A benchtop fraction collector of 30 kg, plus 150 N of loaded trays, stands on this base; 500 are needed a year, and solvent may drip on them. From the middle of its underside at the tower's front face (y rearward, z up), it takes M6 feet at x ±177, y −365 and 150; a spill pan 322 wide, hung from z 42.5 under the deck that carries the trays, both held by M3 screws at x −168 and 178.5, y −404 and −88; and an earthed tower frame, 358 wide at its foot, by M4 screws from below at x ±55 and ±165, y 86. Side panels lie on faces 387 apart, with M4 screws at z 20, y −444, −414, −231, −48 and −18, and M3 at y 14, 90 and 166; the front two M4 screws on each side run on into nuts in the front panel's brackets, inside the walls; two 10 mm hoses leave downward at x 150 and 162, between y −450 and −400, and their saddle takes screws from below at x 139 and 173, y −392; a rear cover screws on at y 184, x ±100, z 12. Two hat stiffeners, 60 wide and 360 long, are welded on its floor at x ±65, y −440 to −80.

The base must join a hung pan, a tower and side panels, and pass about 444 N to four feet, 111 N each on average. One sheet of 1.5 mm DC01 steel, laser-cut and folded into a trough, does all of it without a large tool.

At the front the walls are 42.5 mm high, and their tops fold inward by 30.5 mm into ledges, which leave 326 mm for the 322 mm pan. Load goes from ledge to wall, and the feet's studs stand only 15 mm inside the walls, so the floor bends little. The welded stiffeners steady its wide middle.

Behind y 22 the ledges stop, because the frame's 358 mm foot would not pass between them. A rear lip, 20 mm high, closes the trough.

The sheet holds only two turns of an M4 thread, so the holes that need threads are sized for pressed-in nuts. A slot of 32 x 51 mm with rounded corners lets the hoses out. Powder coat protects the steel, except where the frame's foot stands: there the floor is masked, so that bare metal meets the frame and earths the base.

The model, in OpenSCAD:

```openscad
// Chassis. The origin lies on the bench, 10 below the brief's datum, so each z here is 10 more than in the brief.

$fn = 96;
eps = 0.01;

HALF = 195;  // half the width
BACK = 185;  // rear face of the electrics housing
FLOOR = 10;  // underside of the base
PANEL = 1.5;  // sheet thickness; inside bend radii equal it
INSIDE = HALF - PANEL;
CLEAR_3 = 3.4;
CLEAR_4 = 4.5;
CLINCH_HOLE_3 = 4.2;  // self-clinching nuts: shank
CLINCH_HOLE_4 = 5.4;
CLINCH_HOLE_6 = 8.7;
CHASSIS_FRONT = -456;
// the returns that carry pan and deck
LEDGE_X = 163;
LEDGE_Z = 52.5;
LEDGE_END = 22;
REAR_LIP_HALF = 172;
REAR_LIP_TOP = 30;
FEET = [for (x = [-177, 177], y = [-365, 150]) [x, y]];
// the drain hoses leave through the floor
OUTLET_X = [150, 162];
HOSE_SLOT = [140, 172, -450, -399];  // x from, to; y from, to
HOSE_CLIP_Y = -392;
HOSE_CLIP_PITCH = 34;
HOSE_CLIP_X = (OUTLET_X[0] + OUTLET_X[1]) / 2;
HOSE_CLIP_SCREWS = [for (side = [-1, 1]) [HOSE_CLIP_X + side * HOSE_CLIP_PITCH / 2, HOSE_CLIP_Y]];
CHEEK_FRONT = -462;
CHEEK_Y = CHEEK_FRONT / 2;
SIDE_SCREW_Z = 30;
BRACKET_SCREWS = [for (y = [-444, -414]) [y, SIDE_SCREW_Z]];  // through side panel and chassis, into the front panel's brackets
CHEEK_SCREWS = concat([[CHEEK_Y, SIDE_SCREW_Z]], [for (s = BRACKET_SCREWS) [2 * CHEEK_Y - s[0], s[1]]]);
DECK_SCREWS = [for (x = [-168, 178.5], y = [-404, -88]) [x, y]];
COVER_T = 1;
FRAME_FOOT_SCREWS = [for (x = [-165, -55, 55, 165]) [x, 86]];
UPRIGHT_FOOT_SCREWS = [for (y = [14, 90, 166]) [y, SIDE_SCREW_Z]];
BACK_SCREWS_LOW = [[-100, 22], [100, 22]];

rear = BACK - COVER_T;
bend = 2 * PANEL;

// Extrudes a profile along an axis; it is drawn in (y, z), (x, z) or (x, y).
module prism(axis, start, end) {
    if (axis == "x")
        translate([start, 0, 0]) rotate([90, 0, 90]) linear_extrude(end - start) children();
    else if (axis == "y")
        translate([0, end, 0]) rotate([90, 0, 0]) linear_extrude(end - start) children();
    else
        translate([0, 0, start]) linear_extrude(end - start) children();
}

module holes(axis, spots, d, start, end) {
    prism(axis, start - eps, end + eps)
        for (spot = spots) translate(spot) circle(d = d);
}

// A rectangle between two corners, with round corners.
module rounded(low, high, radius) {
    offset(r = radius) offset(delta = -radius)
        translate(low) square(high - low);
}

// A closed loop of sheet, bent at each corner.
module loop(low, high) {
    difference() {
        rounded(low, high, bend);
        rounded(low + [PANEL, PANEL], high - [PANEL, PANEL], PANEL);
    }
}

module ledge_profile() {
    difference() {
        loop([-INSIDE, FLOOR], [INSIDE, LEDGE_Z]);
        translate([-LEDGE_X, LEDGE_Z - bend]) square([2 * LEDGE_X, 2 * bend]);
    }
}

module trough_profile() {
    difference() {
        loop([-INSIDE, FLOOR], [INSIDE, LEDGE_Z]);
        translate([-HALF, LEDGE_Z - 2 * bend]) square([2 * HALF, 3 * bend]);
    }
}

module rear_lip_profile() {
    intersection() {
        loop([-10, FLOOR], [rear, REAR_LIP_TOP + 10]);
        translate([0, FLOOR - 1]) square([rear + 1, REAR_LIP_TOP - FLOOR + 1]);
    }
}

difference() {
    union() {
        prism("y", CHASSIS_FRONT, LEDGE_END) ledge_profile();
        prism("y", LEDGE_END - eps, rear - 2 * bend) trough_profile();
        prism("x", -REAR_LIP_HALF, REAR_LIP_HALF) rear_lip_profile();
    }
    holes("z", FEET, CLINCH_HOLE_6, FLOOR, FLOOR + PANEL);
    holes("z", FRAME_FOOT_SCREWS, CLEAR_4, FLOOR, FLOOR + PANEL);
    prism("z", FLOOR - eps, FLOOR + PANEL + eps)
        rounded([HOSE_SLOT[0], HOSE_SLOT[2]], [HOSE_SLOT[1], HOSE_SLOT[3]], 6);
    holes("z", HOSE_CLIP_SCREWS, CLEAR_3, FLOOR, FLOOR + PANEL);
    holes("z", DECK_SCREWS, CLINCH_HOLE_3, LEDGE_Z - PANEL, LEDGE_Z);
    holes("x", BRACKET_SCREWS, CLEAR_4, -HALF, HALF);
    holes("x", CHEEK_SCREWS, CLINCH_HOLE_4, -HALF, HALF);
    holes("x", UPRIGHT_FOOT_SCREWS, CLINCH_HOLE_3, -HALF, HALF);
    holes("y", BACK_SCREWS_LOW, CLINCH_HOLE_3, rear - PANEL, rear);
}
```
